Dust must not sneak round the edge of a pleated filter in a robot vacuum. Design the seal between the filter's frame and the wall it stands against.

Take the filter's centre as the origin. The frame is 99.8 mm wide and 32.5 mm high; its rim is 3.9 mm wide at the ends and 3 mm at top and bottom. Opposite are flat lands, 3 mm wide at the ends and 2.5 mm at top and bottom. Ribs behind the filter hold the gap at 1 mm. Suction of up to 3,000 Pa pulls the filter away from the wall, towards those ribs.

The seal stays on the filter and is thrown away with it, so it should cost next to nothing. The filter is slid in from above by hand. Robots built: 50,000 a year, one filter each.

A throwaway part that fills a fixed gap can be a flat frame of foam, die-cut and bonded to the filter.

The foam is 1.5 mm thick for a 1 mm gap. Suction pulls the filter off the wall, so the seal can't count on pressure from the air; being squeezed by a third, it keeps touching by its own spring. Thicker foam would press harder, but drag more as the filter slides down past the lands.

The outline follows the frame, 99.8 × 32.5 mm. The opening is 92 × 26.3 mm, so the band is 3.9 mm wide at the ends and 3.1 mm at top and bottom. That covers the lands on all four sides and leaves the pleats free. Corners have a radius of 0.5 mm inside and out.

CAD program (build123d, mm):

```python
"""Filter seal, drawn lying flat: x runs along the filter's width and y up its height, both from its centre; z counts from the face bonded to the filter towards the wall."""

import math
from contextlib import contextmanager
from build123d import *

DRAFT = 1.0
WALL = 2.2
BIN_FLOOR = 32
BIN_TOP = 66.7
SEAL_T = 1.5
SEAL_W = 3.1
FILTER_L = 100


@contextmanager
def extruded(start, end, draft=DRAFT, mode=Mode.ADD, plane=Plane.XY):
    """Opens a sketch at start and extrudes it to end. It narrows on the way by draft, or widens if that is negative."""
    base = plane.offset(start)
    with BuildSketch(base) as sketch:
        yield sketch
    way = base.z_dir * math.copysign(1, end - start)
    solids = extrude([base * face for face in sketch.sketch_local.faces()], amount=abs(end - start), dir=way, mode=Mode.PRIVATE).solids()
    if draft:
        flanks = [[face for face in solid.faces() if abs(face.normal_at().dot(way)) < 0.5] for solid in solids]
        solids = [solid.draft(faces, Plane(base.origin, z_dir=way), draft) for solid, faces in zip(solids, flanks)]
    add(solids, mode=mode)


FILTER_H = BIN_TOP - WALL - BIN_FLOOR

with BuildPart() as seal:
    with extruded(0, SEAL_T, 0):
        RectangleRounded(FILTER_L - 0.2, FILTER_H, 0.5)
        RectangleRounded(FILTER_L - 8, FILTER_H - 2 * SEAL_W, 0.5, mode=Mode.SUBTRACT)

result = seal.part
```
